- Sits between the inner rings of two taper roller bearings in a robot's wrist pivot, and sets how tightly they run.
- Pin through it: 50 mm.
- Facing ends of the inner rings: 82.5 mm apart nominally. The real gap differs from eye to eye with the bearings and the circlip grooves.
- Before the clamping force shortens anything, the rings must stand 0.03 mm closer than the gap measured in that eye.
- Any shoulder against these rings may be 58 mm across at most, or it touches the roller cages.
- Clamping force: about 70 kN, end to end.
- Greased and sealed in; it turns with the rings. One per robot, 400 a year.

Only the length needs to be exact, and it differs for each eye, so I want a piece that is quick to fit by grinding. That is a length of precision C45 tube, sawn and then ground on both ends to 0.03 mm under its own measured gap. Making every eye and bearing accurate enough for one fixed length would cost far more.

The outside is the full 58 mm that the cages allow. The bore is 51 mm, so the pin slides through with half a millimetre all round; a mandrel centres the tube until the pin takes its place. The wall is then 3.5 mm, with 599 mm² of end face. At 70 kN that is 117 MPa, well within C45 without hardening. An oil film protects it until it is greased in.

The part in build123d (millimetres):

```python
"""Wrist spacer."""

from typing import NamedTuple
from build123d import *

class Pivot(NamedTuple):
    """A pair of ISO 355 taper roller bearings about a DIN 472 circlip, between two lip seals."""
    bore: float
    outside: float
    width: float
    cone: float
    cup: float
    land: float  # the seals run on this diameter
    abutment: float  # largest shoulder at the small end of the inner ring that leaves the cage free
    clip: float
    groove: float
    half: float  # half the width of the eye
    screw: int


def both(size):
    return (-size, size)


MAIN = Pivot(50, 90, 21.75, 20, 17, 65, 58, 3, 93.5, 32, 16)  # 30210
TIP_HALF = 70


def turned(profile, edge=0):
    """A (radius, z) profile revolved about z."""
    with BuildPart() as body:
        with BuildSketch(Plane.XZ) as section:
            with BuildLine():
                Polyline(*profile, close=True)
            make_face()
            if edge:
                fillet([corner for corner in section.vertices() if corner.X > 0], edge)
        revolve(axis=Axis.Z)
    return body.part


def cone_back(size, half=None):
    """From the middle of an eye to the back of an inner ring."""
    return (half or size.half) - size.half + size.clip / 2 + size.width


def spacer(size, half=None):
    """Diameters and ends of the tube between two inner rings. A loading mandrel centres it until the pin pushes that out.

    The length is nominal: each one is ground 0.03 under the gap measured in its own eye, before the seals go in.
    """
    return size.abutment, size.bore + 1, *both(cone_back(size, half) - size.cone)


def sleeve(outside, inside, z0, z1):
    return turned([(inside / 2, z0), (outside / 2, z0), (outside / 2, z1), (inside / 2, z1)])


result = sleeve(*spacer(MAIN, TIP_HALF))
```
